Datum: centre of the case's flat top, z up (mm).

- Covers two live terminal blocks against a 12 mm finger; the connections must stay visible. 30,000 a year, indoors.
- Blocks: centred at x ±22, each 12 wide, 27 deep, 7.7 high. Screw heads in them reach z 7.9.
- Between them a platform, 27 deep, rises to z 2.7.
- Wires of 2.7, or lug barrels, enter both long sides at x ±22, between z 0.5 and 5.4. Unused entries stay shut; the installer opens others by hand.
- One M3 screw at the centre holds the cover and must stay with it when released. Head 5.2 across and 5.5 high; neck 2.67 across and 3.1 long; nut top at z 0.5.
- A 1 mm sealing wire ties the screw's head to the cover.

Visibility calls for clear PC, moulded in a polished tool. The cover is 59.4 × 32 × 10 mm with 1.4 mm walls, which leaves 0.7 mm over the highest screw head.

The middle is sunk until its floor bears on the platform at z 2.7, so the screw clamps solid plastic and doesn't bend the roof. Four sloped ribs centre the cover with 0.2 mm of play at each side of the platform.

The screw's seat is 1 mm thick with a 2.8 mm hole. The M3 thread is turned through it once, and the neck then hangs in it.

Each entry has an arch 8.4 mm wide and 7.3 mm high, too narrow for a finger even when open. Three bridges of 0.7 × 0.5 mm hold each knock-out, about 40 N in shear. A 2 mm hole in each long wall takes the sealing wire. Two slides form the arches and holes.

The model, in build123d:

```python
"""Cover."""

from build123d import *

DRAFT = 0.6
DECK_H, DECK_Y = 2.7, 13.5
BLOCK_X = 22
POCKET_PLAY = 0.2
COVER, COVER_H, COVER_WALL = (59.4, 32), 10, 1.4
TRAY_W, TRAY_Z = 28.6, 4.2
NOTCH_W, NOTCH_H, NOTCH_SLOPE, WIRE_HOLE_D, WIRE_HOLE_Z = 26, 1.2, 55, 2, 6.5
SEAT_W, SEAT_Z = 5.6, 3.7
SEAT_HOLE_D = 2.8  # the sealing screw is turned through it once, and then hangs in it by its neck
GUIDE_W, GUIDE_PITCH = 1, 20  # sloped ribs that centre the cover on the platform
ARCH_W, ARCH_H, ARCH_SLIT, BRIDGE_W, BRIDGE_Z = 8.4, 7.3, 0.7, 0.7, 1.6
BRIDGE_T = 0.5  # thin enough for a thumb to break
ON_BASE, HANGING = (Align.CENTER, Align.MIN), (Align.CENTER, Align.MAX)
STANDING = (Align.CENTER, Align.CENTER, Align.MIN)


def arch_slits(bridged=False):
    """The slits round both knock-outs of a long wall; three bridges hold each."""
    with BuildSketch() as slits:
        with GridLocations(2 * BLOCK_X, 0, 2, 1):
            SlotOverall(2 * ARCH_H, ARCH_W, rotation=90)
            SlotOverall(2 * (ARCH_H - ARCH_SLIT), ARCH_W - 2 * ARCH_SLIT, rotation=90, mode=Mode.SUBTRACT)
            if bridged:
                Rectangle(BRIDGE_W, 2 * COVER_H, mode=Mode.SUBTRACT)
                with Locations((0, BRIDGE_Z)):
                    Rectangle(2 * ARCH_W, BRIDGE_W, mode=Mode.SUBTRACT)
        Rectangle(COVER[0], COVER_H, align=HANGING, mode=Mode.SUBTRACT)
    return slits.sketch


inside_l, inside_w = (size - 2 * COVER_WALL for size in COVER)
with BuildPart() as cover:
    with BuildSketch():
        Rectangle(*COVER)
    extrude(amount=COVER_H, taper=DRAFT)
    with BuildSketch():
        Rectangle(inside_l, inside_w)
    extrude(amount=COVER_H - COVER_WALL, taper=DRAFT, mode=Mode.SUBTRACT)
    # Sunken middle that bears on the platform
    from_top = -Plane.XY.offset(COVER_H)
    with BuildSketch(from_top):
        Rectangle(TRAY_W + 2 * COVER_WALL, COVER[1] - COVER_WALL)
    extrude(amount=COVER_H - DECK_H, taper=DRAFT)
    with BuildSketch(from_top):
        Rectangle(TRAY_W, inside_w)
    extrude(amount=COVER_H - TRAY_Z, taper=DRAFT, mode=Mode.SUBTRACT)
    with Locations((0, 0, SEAT_Z)):
        Box(SEAT_W, SEAT_W, COVER_WALL, align=STANDING, mode=Mode.SUBTRACT)
        Hole(SEAT_HOLE_D / 2)
    in_wall = (COVER[1] - COVER_WALL) / 2
    with BuildSketch(*(Plane.YZ.offset(side * GUIDE_PITCH / 2) for side in (-1, 1))):
        Polygon((in_wall, 0), (in_wall, DECK_H), (DECK_Y + POCKET_PLAY, DECK_H), align=None)
        mirror(about=Plane.YZ)
    extrude(amount=GUIDE_W / 2, both=True)
    # Notches, seal holes and knock-outs
    with BuildSketch(Plane.XZ):
        with Locations((0, COVER_H)):
            Trapezoid(NOTCH_W, NOTCH_H, NOTCH_SLOPE, rotation=180, align=ON_BASE)
        with Locations((0, WIRE_HOLE_Z)):
            Circle(WIRE_HOLE_D / 2)
        add(arch_slits(bridged=True))
    extrude(amount=COVER[1], both=True, mode=Mode.SUBTRACT)
    for wall in (Plane.XZ, Plane.XZ.rotated((0, 0, 180))):
        with BuildSketch(wall.offset(inside_w / 2 + BRIDGE_T)):
            add(arch_slits())
        extrude(amount=COVER_WALL, mode=Mode.SUBTRACT)

result = cover.part
```
